Please design the corner reinforcement for the front posts of a small field carrier. Each post is a 31.75 mm square steel tube with a 2.1 mm wall. It meets the underside of a horizontal rail of the same tube at a right angle.

Take the inner corner, where the post's rear face meets the rail's underside, as datum. The post is 338 mm long and fixed at both ends. When the load on the top frame lurches, each post passes 300 N fore and aft, which makes 51 N m at the corner.

A rope hook of 10 mm bar stands out of the post's rear face 80 mm below the rail. It turns up 36 mm behind the post and ends 32 mm below the rail. Leave room to loop a rope over it, so stay within 50 mm along each tube. The machine works outdoors and is painted after welding. Two corners a machine, 120 a year.

The corner weld sits where the post's bending moment is greatest. A gusset reaching 40 mm down moves the tube's critical section at this end to where the moment is 300 N x 129 mm, or 39 N m instead of 51. The post's foot still takes 51 N m, which is only some 23 MPa in this tube.

It is a flat plate, 4.76 mm thick, laser-cut from S235 and welded along the middle of both tubes. The two legs are equal, 40 mm each, which leaves 35 mm down to the rope hook's bar.

The free edge is a hollow arc of 30 mm radius. It keeps 17 mm of plate across the corner, where the force passes, and thins to 6 mm at the tips, so the stiffness fades out along each tube. The arc also leaves more room for a rope than a straight edge between the tips would.

The inner corner is snipped off at 45 degrees, 6 mm along each edge, so that the plate seats on both tubes. A square corner would strike the fillet weld between post and rail, and on a 3 mm fillet the plate would stand 1.5 mm off both tubes. The snip clears that fillet by 2 mm. It costs 4 mm of the 21 mm that a square corner would leave across the plate.

The part in FreeCAD (millimetres):

```python
"""Post gusset."""

import math

import FreeCAD as App
import Part
from FreeCAD import Vector

T5 = 4.76

t = T5
r = 30  # radius of the corner at (6, -6)
c = 6 + r
m = c - r * math.sqrt(0.5)

# the inner corner is snipped to clear the weld between post and rail
shape = [(6, -c), (6, -40), (0, -40), (0, -6), (6, 0), (40, 0), (40, -6), (c, -6)]
points = [Vector(-t / 2, y, z) for y, z in shape]

outline = Part.makePolygon(points)
arc = Part.Arc(points[-1], Vector(-t / 2, m, -m), points[0]).toShape()
profile = Part.Face(Part.Wire(outline.Edges + [arc]))

result = profile.extrude(Vector(t, 0, 0))
Part.show(result)
```
